At the rear of a gas range, flue gas rises into a hollow backguard and should leave by a slot in its front, not against the kitchen wall. The backguard's open back has to be closed. Measured from the centre line and the floor, the backguard is 743 mm wide and 1,034 mm high, with pilot holes at ±300 mm, 1,022 mm high. Flush below it is the cooktop's rear skirt, from 914 to 946 mm, with 4.5 mm holes at ±349.4 mm, 928 mm high; behind these are pilot holes in the body that must hold the cooktop down. The body's rear panel ends at 912 mm. The part faces the wall, is warmed by the flue gas, carries no load but its own weight, and comes off for service. The works needs 20,000 a year.

Nothing loads this part and nobody sees it, so a flat plate of 0.6 mm galvanised steel is enough. It weighs 0.4 kg and needs no folding or painting: one press tool blanks and pierces it.

It measures 741 × 116 mm. The sides stay 1 mm inside the backguard's ends and the top 2 mm below its edge, so no sharp rim stands out. The lower edge is at 916 mm, 4 mm above the rear panel, so either can come off without the other.

The plate reaches down over the cooktop's skirt on purpose. Its two lower screws pass through plate and skirt into the body, so the same pair closes the backguard and holds the cooktop down. Two more at the top go into the backguard. All four holes are 4.5 mm, which gives 4.2 mm tapping screws a little room.

CAD program (CadQuery, mm):

```python
"""Backguard cover."""

import cadquery as cq

THIN = 0.6
SHEET = 0.8
CLEAR = 4.5
HALF, DEPTH, COUNTER_Z = 375, 820, 914
GUARD_TOP = 1034
PLAY = 0.3
TOP_HALF = HALF - 3.5  # half the backguard's width
FIX_IN = 10
FIX_HOLE = (11, 14)
FIX_X = TOP_HALF - SHEET - PLAY - FIX_IN
SIDES = (1, -1)
TAPPING = {  # where the tapping screws bear
    "cover top": [(s * 300, GUARD_TOP - 12) for s in SIDES],
    "cover low": [(s * (FIX_X - FIX_HOLE[0]), COUNTER_Z + FIX_HOLE[1]) for s in SIDES]}

result = (
    cq.Workplane("XZ", origin=(0, DEPTH, 0))
    .moveTo(0, (COUNTER_Z + GUARD_TOP) / 2)
    .rect(2 * (TOP_HALF - 1), GUARD_TOP - COUNTER_Z - 4)
    .pushPoints(TAPPING["cover low"] + TAPPING["cover top"])
    .circle(CLEAR / 2)
    .extrude(-THIN)
)
```
